This piece carries cold water from a hose under a wash basin, through a bought valve cartridge, to an outlet over the bowl.

- Cartridge, upright on the inlet's axis, depths from its flange's underside: O-ring (1.8 mm cord, 18.5 mm bore) to 2.5 mm; G1/2 thread to 9; side outlets at 9.5 to 15.5; flat seat needed at 21, round an 11 mm hole. Flange 24 x 2.5 mm; tightened to 20 N m.
- A lever's hub turns 3.2 mm above that underside.
- Aerator: M24 x 1 male, entering 5 mm; its washer needs a shoulder 5.5 mm in.
- Outlet's middle 85 to 115 mm from the axis.
- Below: G1/2 hose nut and 13 mm high G1/2 backnut, its top cupped 25.4 mm wide and 3.1 mm deep; deck 1 to 18 mm plus 0.85 mm washer; hole 25 to 30 mm.
- 10 bar; 200 N down on the spout's end.
- Bright finish, wet room; 100,000 a year.

The passage must turn from an upright cartridge into a rising spout, and no steel core can be drawn out of that bend. I cast the body in brass by gravity, round a sand core, then polish and chrome it. Duct walls are about 2.7 mm. The die parts on the plane of symmetry, so the spout's top is crowned and its underside rounded for draft.

The flange sinks 2.5 mm into the pillar's top, which leaves 0.7 mm under the lever's hub. Its face and the seat 21 mm below are cut in one holding, because their distance sets the squeeze on the cartridge's seal.

The nose leans 22 degrees. A groove at the end of its thread lets the aerator go fully in, and leaves 1.4 mm of wall.

A 24.5 mm spigot centres the foot in the smaller holes. The shank is 40.5 mm long: an 18 mm deck, washer and backnut leave 8.6 mm for the hose.

The model, in FreeCAD:

```python
"""Body, from the middle of its foot, Z up; the underside of the cartridge's flange lies at FLANGE_Z, 26.5 mm up."""

import FreeCAD as App
import Part
from FreeCAD import Vector
from math import cos, hypot, radians, sin, sqrt, tan

G_HALF = 20.955
OUTLET = 24
SHANK, SHANK_CHAMFER = 40.5, 1.2
SPIGOT_D, SPIGOT_H, SPIGOT_CHAMFER = 24.5, 3.5, 0.5  # keeps the foot over a basin hole of 25 to 30
RELIEF_D, RELIEF = 18.4, SPIGOT_H + 2  # thread relief
PILLAR_H = 29
PILLAR = [(20.8, -30), (19.3, -14), (18.4, 0), (17.8, 10.5), (16.3, 19), (13.7, PILLAR_H), (10.5, 38)]  # radius, height
SPOUT = [(-91, 12.6, 39, 53.4), (-78, 12.6, 37.2, 50), (-65, 12.7, 32.8, 45.5), (-52, 13.2, 26.2, 40.3),
         (-39, 14.1, 17.7, 34.8), (-26, 15.6, 6.7, 29.2), (-13, 17.5, -6.5, 23.5), (0, 19.2, -21, 17.8)]  # x, half width, underside, top
ROOF_AHEAD, ROOF_BEHIND = [(-117, 54.8), (-104, 55)], [(13, 12)]  # the top's line past both ends
SIDE_LEAN, CROWN_R, BELLY_R, CREASE_R = 5, 80, 40, 2.5
NOSE_BLEND, PILLAR_BLEND = 5, 6
MOUTH, MOUTH_R, NOSE_LEAN = Vector(-95, 0, 39.3), 13.8, 22
NOSE_TAPER = 3.5  # leaves 1.4 of cast wall round the outlet's thread
NOSE = App.Placement(MOUTH, App.Rotation(Vector(0, 1, 0), NOSE_LEAN))
HALF_TURN = App.Placement(Vector(0, 0, 0), App.Rotation(Vector(0, 0, 1), 180))  # keeps the seam of nose and outlet boss at the front
WALL, FLOOR, CHAMBER_H, CHAMBER_ROUND, POCKET_R, DUCT_ROUND = 2.7, 3, 17, 2.5, 10, 1.5  # cored waterway
BORE = [(7, -SHANK), (6.25, -2), (5.5, 0)]  # radius and height of the shank's bore, up to the inlet
INLET = 2 * BORE[-1][0]
FLANGE_SEAT_D, FLANGE_SINK, GLAND_D, GLAND_DEPTH, LEAD_IN, LEAD_ANGLE = 24.4, 2.5, 21.4, 2.6, 0.8, 30  # cartridge port
SHOULDER, SHOULDER_BORE, SHOULDER_WALL = 5.5, 16, 1.8  # the aerator washer's seat
LEDGE = SHOULDER + SHOULDER_WALL
RUNOUT_D, RUNOUT = 24.1, 1.5
SEAT_DEPTH = 21
CAGE_D = 18.2
FLANGE_Z = PILLAR_H - FLANGE_SINK
SEAT_Z = FLANGE_Z - SEAT_DEPTH


def placed(shape, placement):
    shape.Placement = placement
    return shape


def turned(*profile):
    """A solid of revolution about Z, from (radius, height) corners."""
    points = [Vector(r, 0, z) for r, z in profile]
    face = Part.Face(Part.makePolygon(points + points[:1]))
    return face.revolve(Vector(0, 0, 0), Vector(0, 0, 1), 360)


def arc(a, b, c):
    return Part.Arc(a, b, c).toShape()


def corner_points(start, along, center, radius, corner, end):
    """Points of the round between a side and an arc: on the arc, halfway, on the side; end is -1 below, 1 above."""
    inward = Vector(0, -along.z, along.y)
    offset = start + inward * corner - center
    lean = offset.dot(along)
    t = -lean + end * sqrt(lean**2 - offset.dot(offset) + (radius - corner) ** 2)
    middle = start + inward * corner + along * t
    outward = (middle - center).normalize()
    halfway = (outward - inward).normalize()
    return center + outward * radius, middle + halfway * corner, middle - inward * corner


def spout_section(x, half, low, high, corner):
    """Across the spout: a round belly, sides that lean in, and a crowned top."""
    narrow = half - (high - low) * tan(radians(SIDE_LEAN))
    belly_rise, crown_rise = half**2 / (2 * BELLY_R), narrow**2 / (2 * CROWN_R)
    belly, crown = low + belly_rise, high - crown_rise
    belly_r = (half**2 + belly_rise**2) / (2 * belly_rise)
    crown_r = (narrow**2 + crown_rise**2) / (2 * crown_rise)
    start = Vector(x, half, belly)
    along = (Vector(x, narrow, crown) - start).normalize()
    a, b, c = corner_points(start, along, Vector(x, 0, low + belly_r), belly_r, corner, -1)
    f, e, d = corner_points(start, along, Vector(x, 0, high - crown_r), crown_r, corner, 1)
    a2, b2, c2, d2, e2, f2 = [Vector(p.x, -p.y, p.z) for p in (a, b, c, d, e, f)]
    return Part.Wire([
        arc(a2, Vector(x, 0, low), a),
        arc(a, b, c),
        Part.LineSegment(c, d).toShape(),
        arc(d, e, f),
        arc(f, Vector(x, 0, high), f2),
        arc(f2, e2, d2),
        Part.LineSegment(d2, c2).toShape(),
        arc(c2, b2, a2),
    ])


def loft(sections):
    return Part.makeLoft(sections, True, False, False, 8)


def roof(drop=0):
    """All that lies over the crowned top of spout and nose."""
    side, sag = CROWN_R * sin(radians(16)), CROWN_R * (1 - cos(radians(16)))
    sections = []
    for x, z in ROOF_AHEAD + [(row[0], row[3]) for row in SPOUT] + ROOF_BEHIND:
        top = z - drop
        right, left = Vector(x, side, top - sag), Vector(x, -side, top - sag)
        up = Vector(0, 0, 35)
        sections.append(
            Part.Wire([arc(right, Vector(x, 0, top), left)]
                      + Part.makePolygon([left, left + up, right + up, right]).Edges)
        )
    return loft(sections)


def pillar_line(wall=0):
    curve = Part.BSplineCurve()
    curve.interpolate([Vector(r - wall, 0, z) for r, z in PILLAR])
    return curve


def pillar():
    (r0, z0), (r1, z1) = PILLAR[0], PILLAR[-1]
    rest = Part.makePolygon([Vector(r1, 0, z1), Vector(0, 0, z1), Vector(0, 0, z0), Vector(r0, 0, z0)])
    face = Part.Face(Part.Wire([pillar_line().toShape()] + rest.Edges))
    return face.revolve(Vector(0, 0, 0), Vector(0, 0, 1), 360)


def body_skin():
    """Spout, nose and pillar blended into one, running on past foot, top and mouth."""
    taper = tan(radians(NOSE_TAPER))
    spout = loft([spout_section(x, half, low, high + 7, CREASE_R) for x, half, low, high in SPOUT])
    nose = Part.makeCone(MOUTH_R + 5 * taper, MOUTH_R - 30 * taper, 35, Vector(0, 0, -5))
    on_top = Part.Vertex(SPOUT[3][0], 0, SPOUT[3][3])

    skin = spout.fuse(placed(nose, NOSE.multiply(HALF_TURN)))
    edges = [edge for face in skin.Faces if isinstance(face.Surface, Part.Cone)
             for edge in face.Edges if isinstance(edge.Curve, Part.BSplineCurve)]
    skin = skin.makeFillet(NOSE_BLEND, edges).cut(roof())

    # The crease round the top, but not across its end inside the pillar
    edges = [edge for face in skin.Faces if face.distToShape(on_top)[0] < 0.01
             for edge in face.Edges if edge.CenterOfMass.x < -1]
    skin = skin.makeFillet(CREASE_R, edges).fuse(pillar())

    edges = [edge for face in skin.Faces if isinstance(face.Surface, Part.SurfaceOfRevolution)
             for edge in face.Edges if edge.CenterOfMass.x < -1]
    return skin.makeFillet(PILLAR_BLEND, edges)


def chamber_round(line, height):
    """Where the round centred at this height meets the wall: the wall's parameter there, the point, the centre."""
    low, high = line.FirstParameter, line.LastParameter
    for _ in range(60):
        u = (low + high) / 2
        point, along = line.valueAt(u), line.tangentAt(u)
        center = point + Vector(-along.z, 0, along.x) * CHAMBER_ROUND
        if center.z < height:
            low = u
        else:
            high = u
    return u, point, center


def chamber():
    """The ring chamber round the cartridge."""
    curve = pillar_line(WALL)
    line = curve.toShape()
    u0, wall0, center0 = chamber_round(line, FLOOR + CHAMBER_ROUND)
    u1, wall1, center1 = chamber_round(line, CHAMBER_H - CHAMBER_ROUND)
    down = Vector(0, 0, -CHAMBER_ROUND)
    bottom, top = center0 + down, center1 - down
    halfway0 = center0 + (wall0 - center0 + down).normalize() * CHAMBER_ROUND
    halfway1 = center1 + (wall1 - center1 - down).normalize() * CHAMBER_ROUND
    rest = Part.makePolygon([top, Vector(0, 0, CHAMBER_H), Vector(0, 0, FLOOR), bottom])
    profile = Part.Wire(
        [arc(bottom, halfway0, wall0), curve.toShape(u0, u1), arc(wall1, halfway1, top)] + rest.Edges
    )
    return Part.Face(profile).revolve(Vector(0, 0, 0), Vector(0, 0, 1), 360)


def nose_pocket():
    """The room over the aerator."""
    front, back = Vector(-POCKET_R, 0, LEDGE), Vector(POCKET_R, 0, LEDGE)
    outline = Part.Wire([
        arc(back, Vector(0, POCKET_R, LEDGE), front),
        arc(front, Vector(0, -POCKET_R, LEDGE), back),
    ])
    pocket = placed(Part.Face(outline).extrude(Vector(0, 0, 25 - LEDGE)), NOSE).cut(roof(WALL + 0.4))
    top = max(pocket.Faces, key=lambda face: face.CenterOfMass.z)
    return pocket.makeFillet(DUCT_ROUND, top.Edges)


def waterway(seat=SEAT_Z):
    """The cored room: a duct of even wall along the spout, from the chamber to the nose."""
    sections = []
    for k, (x, half, low, high) in enumerate(SPOUT):
        a, b = SPOUT[max(k - 1, 0)], SPOUT[min(k + 1, len(SPOUT) - 1)]
        under, over = (WALL * hypot(1, (b[i] - a[i]) / (b[0] - a[0])) for i in (2, 3))
        sections.append(spout_section(x, half - WALL - 0.3, low + under, high - over, DUCT_ROUND))
    outlet_boss = turned((0, -1), (OUTLET, -1), (OUTLET / 2 + 1, LEDGE), (0, LEDGE))
    # Metal that stays: the outlet's boss, the port's boss, and the floor with the valve seat
    room = loft(sections).cut(placed(outlet_boss, NOSE.multiply(HALF_TURN)))
    room = room.cut(turned((0, CHAMBER_H - 0.5), (11, CHAMBER_H - 0.5), (21, FLANGE_Z), (0, FLANGE_Z)))
    room = room.fuse(chamber())
    return room.cut(
        turned((0, -SHANK), (40, -SHANK), (40, FLOOR), (CAGE_D / 2 + 3, FLOOR), (CAGE_D / 2, seat), (0, seat))
    )


major, spigot, relief, lead = G_HALF / 2, SPIGOT_D / 2, RELIEF_D / 2, FLANGE_SINK + LEAD_IN

body = body_skin()
body = body.cut(Part.makeBox(300, 100, 50, Vector(-150, -50, -50)))
body = body.cut(Part.makeCylinder(18, 12, Vector(0, 0, PILLAR_H)))
body = body.cut(placed(Part.makeCylinder(MOUTH_R + 2, 8, Vector(0, 0, -8)), NOSE))

# Centring spigot and G1/2 shank, with a flat end for the hose's washer
body = body.fuse(
    turned((0, 0), (spigot, 0), (spigot, SPIGOT_CHAMFER - SPIGOT_H), (spigot - SPIGOT_CHAMFER, -SPIGOT_H),
           (relief, -SPIGOT_H), (relief, -RELIEF), (major, -RELIEF - major + relief),
           (major, SHANK_CHAMFER - SHANK), (major - SHANK_CHAMFER, -SHANK), (0, -SHANK))
)
body = body.cut(waterway()).cut(nose_pocket())
body = body.cut(placed(Part.makeCylinder(SHOULDER_BORE / 2, LEDGE + 1), NOSE))
body = body.cut(turned((0, -SHANK), *BORE, (INLET / 2, SEAT_Z), (0, SEAT_Z)))

# Port for the G1/2 cartridge: flange seat, O-ring gland with its lead-in, and thread
for d, depth in ((FLANGE_SEAT_D, FLANGE_SINK), (GLAND_D, FLANGE_SINK + GLAND_DEPTH), (G_HALF, PILLAR_H - CHAMBER_H + 1)):
    body = body.cut(Part.makeCylinder(d / 2, depth, Vector(0, 0, PILLAR_H - depth)))
body = body.cut(
    turned((0, PILLAR_H - lead), (GLAND_D / 2, PILLAR_H - lead),
           (GLAND_D / 2 + lead * tan(radians(LEAD_ANGLE)), PILLAR_H), (0, PILLAR_H))
)

# M24x1 outlet with its run-out groove
body = body.cut(placed(Part.makeCylinder(OUTLET / 2, SHOULDER), NOSE))
body = body.cut(placed(Part.makeCylinder(RUNOUT_D / 2, RUNOUT, Vector(0, 0, SHOULDER - RUNOUT)), NOSE))

result = body.removeSplitter()
Part.show(result)
```
